- Job: catch the oil that runs off when a fuse is drawn from a transformer tank, before it reaches the rubber cable connectors below.
- Datum: the tank's flat, upright steel front, at the centre of the middle fuse hole. The tray is welded to this front.
- Above it: three fuse tubes, 40 mm outside, at 130 mm pitch across. They slope up and outward. The lowest point of each mouth is 170 mm out from the front and 54 mm above the datum.
- Free height: from 58 to 118 mm below the datum.
- Hold at least 1 litre, so that a change of all three fuses needs no wiping in between.
- Surroundings: warm mineral oil, in a ventilated outdoor cabinet.
- 300 a year.

The tray must reach past the mouths, not merely lie under the holes. At 220 mm deep it stands 50 mm beyond the lowest lip. At 380 mm wide it passes the outer tubes by 40 mm on each side.

The rim is 22 mm high, which takes little of the 60 mm of free height. Inside, 216 × 376 × 20 mm holds about 1.6 litres.

It is one piece of 2 mm DC01 sheet, laser-cut and folded up on four sides, then painted against the damp. A drawn pan would need a tool that 300 a year can't repay. The folded edges lap at the corners, and a weld there makes the pan oil-tight; it has to fill the 4 mm relief at the foot of each corner too. An unbroken seam along the rear rim joins the tray to the tank's front, so that oil which creeps back under a tube and down the steel runs into the tray, not behind it. The paint follows the welding.

The tray doesn't cover the fuse's whole way out, so the fuse has to drain at the mouth before it is carried off.

CAD program (CadQuery, mm):

```python
"""Drip tray. Catches the oil of a drawn fuse, which would spoil the rubber cable connectors under it.

Drawn upside down: z = 0 is the underside of its floor, and the rim points to -z.
In use the origin lies 110 out from the tank's front and 100 below the brief's datum, and +x points to the tank.
"""

import cadquery as cq

SIDES = (-1, 1)
SHEET_T, CORNER_GAP = 2, 0.5
DRIP_TRAY = (220, 380, 22)


def folded(plane, span, depth, t):
    """The section of a sheet with both edges bent square down; the inside radius is one thickness."""
    s, r = span / 2, 2 * t
    return (
        cq.Workplane(plane)
        .moveTo(-s, -depth)
        .lineTo(-s, -r)
        .tangentArcPoint((r, r))
        .lineTo(s - r, 0)
        .tangentArcPoint((r, -r))
        .lineTo(s, -depth)
        .lineTo(s - t, -depth)
        .lineTo(s - t, -r)
        .tangentArcPoint((-t, t))
        .lineTo(-s + r, -t)
        .tangentArcPoint((-t, -t))
        .lineTo(-s + t, -depth)
        .close()
    )


def pan(length, width, depth):
    """Sheet with four edges folded down from its outer face at z = 0; the corners are lapped for the weld."""
    t, m = SHEET_T, SHEET_T / 2
    x, y = length / 2 - m, width / 2 - m
    rim = cq.Workplane("XY", origin=(0, 0, -depth))
    long_folds = folded("XZ", length, depth, t).extrude(width / 2 - 2 * t, both=True)
    short_folds = folded("YZ", width, depth, t).extrude(length / 2 - 2 * t, both=True)
    short_walls = rim.pushPoints([(0, s * y) for s in SIDES]).rect(length, t).extrude(depth - 2 * t)
    long_walls = (
        rim.pushPoints([(s * x, 0) for s in SIDES])
        .rect(t, width - 2 * (t + CORNER_GAP))
        .extrude(depth - 2 * t)
    )
    return long_folds.union(short_folds).union(short_walls).union(long_walls)


result = pan(*DRIP_TRAY)
```
